- Closes one side of a round robot's skin, and holds the edges of the removable front and rear shells. Heights are from the floor, radii from the robot's axis, angles from the panel's middle.
- The shells continue the same skin, radius 249.5 to 252.5, height 62 to 244. Their edges stand at ±24.2°.
- Cover strips clamp the shells at ±31°, each with four M3 screws, 12 mm apart across and 120 mm apart in height, centred at 158.
- Middle plate: top at 201, with M4 threads on radius 230 at ±10°.
- A disc of radius 243.4 lies inside the top edge, at 241 to 244. The floor plate's top is at 91.
- It takes knocks from shelves and hands. Printed neighbours may stray by a millimetre.
- Largest printable piece: 550 x 350 x 350. Yearly need: 20.

A curved wall with shelves, bosses and laps, twenty times a year, suits powder printing in PA12, which needs no mould. The wall is 3 mm thick and is painted white.

The outer skin ends at ±23.8°, so each seam is 1.5 mm wide and absorbs the neighbours' error. Behind the seams, 3 mm tongues run on to ±35° with 0.3 mm of play under the shells. Each tongue has four bosses for M3 heat-set inserts, so the strips' screws find metal threads and can be undone often.

Two ribbed lugs, 4 mm thick, rest on the middle plate. Their 5.5 mm holes give M4 screws room to adjust. A lip at the top reaches in to radius 244, 0.6 mm from the disc, and closes the edge. The tongues begin at 92 mm, just over the floor plate. At about 286 mm across, the panel fits the printer easily.

The part in FreeCAD (millimetres):

```python
"""Side panel. Its tongues lie behind the front and rear shells and take the strips' screws."""

import math
import FreeCAD as App
import Part
from FreeCAD import Vector

BASE_R, WALL = 252.5, 3
SHELL_Z = 62
SLOT_Z = 244
INNER_R, LIP_R, LAP_GAP = BASE_R - WALL, 244, 0.3
SEAM_AZ, SEAM_GAP = 66, 0.17  # degrees; seams of 1.5 take up what the printed pieces stray
STRIP_AZ = (59, 121, -121, -59)
STRIP_Z = 158
STRIP_SCREWS = (6, 60)
LUG_R = 230
LUG_W = 16
LUG_END = 222
LUG_T = 4
SIDE_LUG_AZ = (-10, 10)
TONGUE_AZ = 35
TONGUE_BOSS_R = 241
COVER_T = 3
FLOOR_Z = 85
PLATE_T = 6
MID_Z = 197
MID_T = 4
FLOOR_TOP = FLOOR_Z + PLATE_T
MID_TOP = MID_Z + MID_T
INSERT_HOLE = 4
PRINTED_HOLE = 5.5
Z = Vector(0, 0, 1)


def four(x, y, about=(0, 0)):
    return [(about[0] + i * x, about[1] + j * y) for i in (-1, 1) for j in (-1, 1)]


def around(shape, azimuth):
    """Turns a shape about the base's axis; azimuth 0 looks along -y."""
    return shape.rotated(Vector(0, 0, 0), Z, azimuth)


def outline(corners, side=0):
    """An upright face at azimuth 0, from (radius, height); a square corner (x, y, r) is rounded."""
    points = [Vector(side, -c[0], c[1]) for c in corners]
    bends = []
    for i, corner in enumerate(corners):
        p = points[i]
        r = corner[2] if len(corner) == 3 else 0
        u = (points[i - 1] - p).normalize()
        v = (points[(i + 1) % len(points)] - p).normalize()
        bends.append((p + u * r, p + (u + v) * (r * (1 - math.sqrt(0.5))), p + v * r))
    edges = []
    for i, (start, middle, end) in enumerate(bends):
        edges.append(Part.LineSegment(bends[i - 1][2], start).toShape())
        if len(corners[i]) == 3:
            edges.append(Part.Arc(start, middle, end).toShape())
    return Part.Face(Part.Wire(edges))


def band(x0, x1, y0, y1):
    return outline([(x0, y0), (x1, y0), (x1, y1), (x0, y1)])


def sweep(face, start, end):
    """Revolves a face from one azimuth to another."""
    return around(face.revolve(Vector(0, 0, 0), Z, end - start), start)


def shell_section():
    lip = SLOT_Z - COVER_T
    return outline([(INNER_R, SHELL_Z), (BASE_R, SHELL_Z, 1.5), (BASE_R, SLOT_Z, 2), (LIP_R, SLOT_Z), (LIP_R, lip), (INNER_R, lip, 1)])


def lug(azimuth, z):
    """A ribbed shelf inside the shell."""
    top = z + LUG_T
    shelf = Part.makeBox(LUG_W, INNER_R + 1 - LUG_END, LUG_T, Vector(-LUG_W / 2, -(INNER_R + 1), z))
    ribs = []
    for side in (-LUG_W / 2, LUG_W / 2 - 2):
        rib = outline([(LUG_END + 4, top), (INNER_R + 1, top), (INNER_R + 1, top + 20)], side)
        ribs.append(rib.extrude(Vector(2, 0, 0)))
    return around(shelf.multiFuse(ribs).removeSplitter(), azimuth)


def strip_cylinders(azimuth, d, length):
    return [
        around(Part.makeCylinder(d / 2, length, Vector(x, -TONGUE_BOSS_R, STRIP_Z + y), Vector(0, -1, 0)), azimuth)
        for x, y in four(*STRIP_SCREWS)
    ]


half, lap = 90 - SEAM_AZ - SEAM_GAP, INNER_R - LAP_GAP
low, high = FLOOR_TOP + 1, SLOT_Z - 8

shell = sweep(shell_section(), -half, half)
solids, holes = [], []
for s in (-1, 1):
    # the tongue, and the root that joins it to the shell
    solids.append(sweep(band(lap - WALL, lap, low, high), *sorted((s * (half - 2), s * TONGUE_AZ))))
    solids.append(sweep(band(lap - 1, INNER_R + 1, low, high), *sorted((s * (half - 2), s * half))))
    strip = s * (90 - STRIP_AZ[0])
    solids += strip_cylinders(strip, 8, lap - TONGUE_BOSS_R - 1)
    holes += strip_cylinders(strip, INSERT_HOLE, 12)
for a in SIDE_LUG_AZ:
    solids.append(lug(a, MID_TOP))
    holes.append(around(Part.makeCylinder(PRINTED_HOLE / 2, LUG_T, Vector(0, -LUG_R, MID_TOP)), a))

panel = shell.multiFuse(solids).removeSplitter()
result = panel.cut(holes).removeSplitter()
Part.show(result)
```
